A slide behind the front post shuts the port through which the earthing handle goes in. It is lifted by a knob through the port, and must fall shut.

Dimensions are from the handle shaft's axis, seen from the front. The port is 28 mm wide and runs from 14 mm below to 32 mm above. The post's flat inner wall reaches 31.5 mm left and 29.5 mm right, and the shaft ends 6 mm behind it. Two 8 mm guide screws stand 70 and 130 mm below. The handle needs a 28 mm passage.

A magnet's 8 mm bolt, 10 mm right, its underside 63.5 mm up, must bar any lift while the cable is live. A lock's 5 x 5 mm tongue, 24 mm left and 47.5 mm up, must be moved 5 mm right while the slide rises 30 mm. Damp air; 600 a year.

One flat plate can be cover, guide and cam, so I laser cut it from 2 mm coated sheet and paint it. It measures 59 x 238 mm and fits the post's flat wall between the bends. At about 0.2 kg it falls by its own weight and needs no spring.

Its 28 mm hole lies 30 mm below the shaft's axis. Lifted by 30 mm, the hole stands before the shaft; shut, its edge is 2 mm below the port, which solid sheet covers.

Two upright slots, 8.2 mm wide, run on the guide screws, and their ends stop the slide in both positions. A third slot leans by 6.5 mm in 30 and carries the lock's tongue across. At 6.3 mm wide it leaves the square tongue 0.4 mm of play. The guide screws' 0.2 mm of play also lets the slide tip, which costs up to 1 mm at the tongue, 117.5 mm above the upper screw. So a lift moves it at least 5.1 mm, where 5 mm is needed. A slot 7.5 mm wide, leaning by 6 mm in 30, would leave 1.6 mm of play and might move it only 3.4 mm, 1.6 mm less than needed. Any steeper than 6.5 mm, the slot's foot would open into the port.

The top edge ends 63 mm above the axis, 0.5 mm under the magnet's bolt. The knob's 4.1 mm hole lies 5 mm below the axis, so the knob stays within the port.

The model, in CadQuery:

```python
"""Port slide. Lifted by its knob, it falls shut again. Its slanted slot swings the port lock.

Drawn as seen from behind: the origin lies on the handle shaft's axis with the slide shut, x runs to the left of the front view, y up, and the front face lies on z = 0.
"""

from math import atan2, degrees
import cadquery as cq

T = 2
BEARER_Z = (795, 880)
DRIVE_X = 364
DRIVE_Z = 750
EARTH_PORT_D = 28
PORT_LIFT = 30
PORT_SLIDE_X, PORT_SLIDE_SPAN = (-28, 31), (-175, 63)
PORT_LOCK_TIP = 340
PORT_LOCK_THROW = 6.5  # the slot's lean over the lift; play takes up to 1.4 of it
LOCK_LEVER_T = 5


def heading(a, b):
    return degrees(atan2(b[1] - a[1], b[0] - a[0]))


PORT_LOCK_Z = BEARER_Z[0] + LOCK_LEVER_T / 2
PORT_GUIDES = [DRIVE_Z - drop for drop in (70, 130)]

result = (
    cq.Workplane("XY")
    .moveTo(sum(PORT_SLIDE_X) / 2, sum(PORT_SLIDE_SPAN) / 2)
    .rect(PORT_SLIDE_X[1] - PORT_SLIDE_X[0], PORT_SLIDE_SPAN[1] - PORT_SLIDE_SPAN[0])
    .extrude(T)
    .edges("|Z")
    .fillet(3)
    .pushPoints([(DRIVE_X - PORT_LOCK_TIP - PORT_LOCK_THROW / 2, PORT_LOCK_Z - DRIVE_Z - PORT_LIFT / 2)])
    .slot2D(PORT_LIFT + 3 + LOCK_LEVER_T + 1.3, LOCK_LEVER_T + 1.3, heading((0, 0), (PORT_LOCK_THROW, PORT_LIFT)))
    .cutBlind(T)
    .pushPoints([(0, -PORT_LIFT)])
    .circle(EARTH_PORT_D / 2)
    .cutBlind(T)
    .pushPoints([(0, -5)])
    .circle(4.1 / 2)
    .cutBlind(T)
    .pushPoints([(0, z - DRIVE_Z - PORT_LIFT / 2) for z in PORT_GUIDES])
    .slot2D(PORT_LIFT - 0.2 + 8.2, 8.2, 90)
    .cutBlind(T)
)
```
